- Clamps the outer rings of a screw's thrust bearings and centres the motor bracket.
- Datum: outer face of the bearing ring, z outward along the shaft.
- Ring: 22 mm outside, 17.8 mm inside. Only this ring may be touched.
- Housing: 22 H7 bore up to z 3.5; M24 × 1 thread from z 5.6 to its outer face at z 15.
- Turning inside: a lock nut, 15 mm across its corners, up to z 8; an M8 thread up to z 9; then a 6 mm shaft that passes out.
- Motor bracket: 27 mm pilot bore, just over 4 mm deep, lying on the housing's face. It must run true to the bearings.
- Thrust from the shaft: 724 N continuous, 2,170 N at peak.
- Dusty hall; removed when bearings are changed. 1,000 needed yearly.

A thread alone centres poorly, so the cap gets a plain nose of 21.98 mm that enters the bearing bore with 0.02 mm of play for about 3 mm. Nose, thread and 27 mm pilot are turned in one chucking, which keeps the bracket true to the bearings. Stainless 303 cuts freely and needs no coating on these fits.

The head begins at z 15.6, 0.6 mm clear of the housing, so the tightening force goes into the ring. It ends at z 19, 4 mm out of the housing, and so stays within the bracket's bore.

An 18 mm room, 15 mm deep, clears the lock nut's corners by 1.5 mm and keeps the nose on the outer ring. The 6.5 mm hole leaves the shaft 0.25 mm all round.

Five millimetres of M24 thread are ample: even with half of it bearing, 2,170 / (π × 23 × 2.5) = 12 MPa. Two 2.5 mm holes take a pin spanner.

The part in OpenSCAD (millimetres):

```openscad
// Bearing cap. Its nose, at z = 0, fits the bearing seat and clamps the outer rings; so centred, its head is the pilot of the motor bracket.

$fn = 96;

DRILL_POINT = 140;
LEAD_IN = 0.5;
FIT_PLAY = 0.02;
BODY_L = 534;
END = BODY_L / 2;
BLOCK_L = 24;
FIXED_D = 22;
FIXED_W = 7;
FIXED_DEPTH = 29;
DRIVE_FACE = -END - BLOCK_L;
FIXED_X = DRIVE_FACE + FIXED_DEPTH;
PAIR_X = FIXED_X - 2 * FIXED_W;
CAP_D = 27;
CAP_OUT = 4;
CAP_HEAD = 3.4;
CAP_L = PAIR_X - DRIVE_FACE + CAP_OUT;
CAP_THREAD = 24;
CAP_NOSE_D = FIXED_D - FIT_PLAY;
CAP_NOSE_L = 8.6;
CAP_NOSE_LEAD = 0.3;
CAP_RELIEF_D = 22.4;
CAP_RELIEF_W = 2;
CAP_ROOM_D = 18;
CAP_ROOM_L = 15;
CAP_HOLE = 6.5;
SPANNER_D = 2.5;
SPANNER_DEPTH = 1.8;
SPANNER_R = 10;
eps = 0.01;

function point_length(d) = d / 2 / tan(DRILL_POINT / 2);

// A blind hole down from z = 0 with its drill point.
module drilling(d, depth) {
    rotate_extrude()
        polygon([[0, eps], [0, -depth - point_length(d)], [d / 2, -depth], [d / 2, eps]]);
}

neck = CAP_L - CAP_HEAD;
start = (CAP_THREAD - CAP_NOSE_D) / 2;

module cap() {
    difference() {
        rotate_extrude()
            polygon([
                [CAP_ROOM_D / 2, 0],
                [CAP_NOSE_D / 2 - CAP_NOSE_LEAD, 0],
                [CAP_NOSE_D / 2, CAP_NOSE_LEAD],
                [CAP_NOSE_D / 2, CAP_NOSE_L - start],
                [CAP_THREAD / 2, CAP_NOSE_L],
                [CAP_THREAD / 2, neck - CAP_RELIEF_W],
                [CAP_RELIEF_D / 2, neck - CAP_RELIEF_W],
                [CAP_RELIEF_D / 2, neck],
                [CAP_D / 2, neck],
                [CAP_D / 2, CAP_L - LEAD_IN],
                [CAP_D / 2 - LEAD_IN, CAP_L],
                [CAP_HOLE / 2, CAP_L],
                [CAP_HOLE / 2, CAP_ROOM_L],
                [CAP_ROOM_D / 2, CAP_ROOM_L]
            ]);
        for (x = [-SPANNER_R, SPANNER_R])
            translate([x, 0, CAP_L])
                drilling(SPANNER_D, SPANNER_DEPTH);
    }
}

cap();
```
